Please design the post that carries a rubber buffer between a satellite's wall and its folded solar panel, so that the panel can't rattle during launch.

Take the wall's outer face as datum. A pad on the panel's back lies 93 mm out when the panel is folded. The buffer is 30 mm in diameter and 20 mm long when free; it must be squeezed by 2.5 mm. It has an M6 stud, 10 mm long. In the wall sits a 14 mm sleeve with a 6.6 mm bore, through which an M6 screw comes from inside and stands out 8 mm. The wall's thermal cover has a 28 mm round hole here, 2 mm off the sleeve's centre.

The panel bends and takes up part of that squeeze, so the buffer presses with about 420 N, and up to 550 N in launch. Friction on the pad can add 275 N sideways. It works in vacuum afterwards. Eight are needed a year.

The length follows from the squeeze: 93 − (20 − 2.5) = 75.5 mm.

Sideways friction bends the post. At the wall it makes 275 N × 93 mm = 25.6 N m. A 16 mm bar, less its threaded hole, has a section modulus of about 390 mm³, so the stress is 65 MPa, about a quarter of what 6061-T6 bears. The same diameter covers the 14 mm sleeve, on which the post stands, and leaves at least 4 mm to the edge of the thermal cover's hole.

Both ends have the same M6 thread, 12 mm deep, which takes the buffer's 10 mm stud and the 8 mm of wall screw. The post therefore has no wrong way round.

Bright bar is already true on its outside, so the lathe only faces the ends to length, chamfers them by 0.5 mm and taps them.

CAD program (FreeCAD, mm):

```python
"""Snubber post."""

import FreeCAD as App
import Part
from FreeCAD import Vector

PITCH = {3: 0.5, 4: 0.7, 5: 0.8, 6: 1, 8: 1.25, 10: 1.5, 12: 1.75, 16: 2}  # ISO 261 coarse
LEAD_IN = 0.5
APOTHEM = 625
BACK_PAD_T = 3
HINGE_APOTHEM = 718
PANEL_U = 3
HINGE_GAP = HINGE_APOTHEM - APOTHEM
SNUBBER_L = 20
SNUBBER_SQUEEZE = 2.5
SNUBBER_POST_D = 16
SNUBBER_POST_L = HINGE_GAP + PANEL_U - BACK_PAD_T - SNUBBER_L + SNUBBER_SQUEEZE
POST_THREAD = 12
Z = Vector(0, 0, 1)


def drill(shape, points, way, d, depth):
    """Holes from these points on a face that looks along way."""
    for p in points:
        shape = shape.cut(Part.makeCylinder(d / 2, depth, p, -way))
    return shape


def tap(shape, points, way, d, depth):
    """Blind threads, drilled three pitches deeper."""
    shape = drill(shape, points, way, d, depth)
    return drill(shape, points, way, round(d - PITCH[d] + 0.01, 1), depth + 3 * PITCH[d])


part = Part.makeCylinder(SNUBBER_POST_D / 2, SNUBBER_POST_L)
part = part.makeChamfer(LEAD_IN, [e for e in part.Edges if isinstance(e.Curve, Part.Circle)])
part = tap(part, [Vector(0, 0, SNUBBER_POST_L)], Z, 6, POST_THREAD)
part = tap(part, [Vector(0, 0, 0)], -Z, 6, POST_THREAD)

result = part
Part.show(result)
```
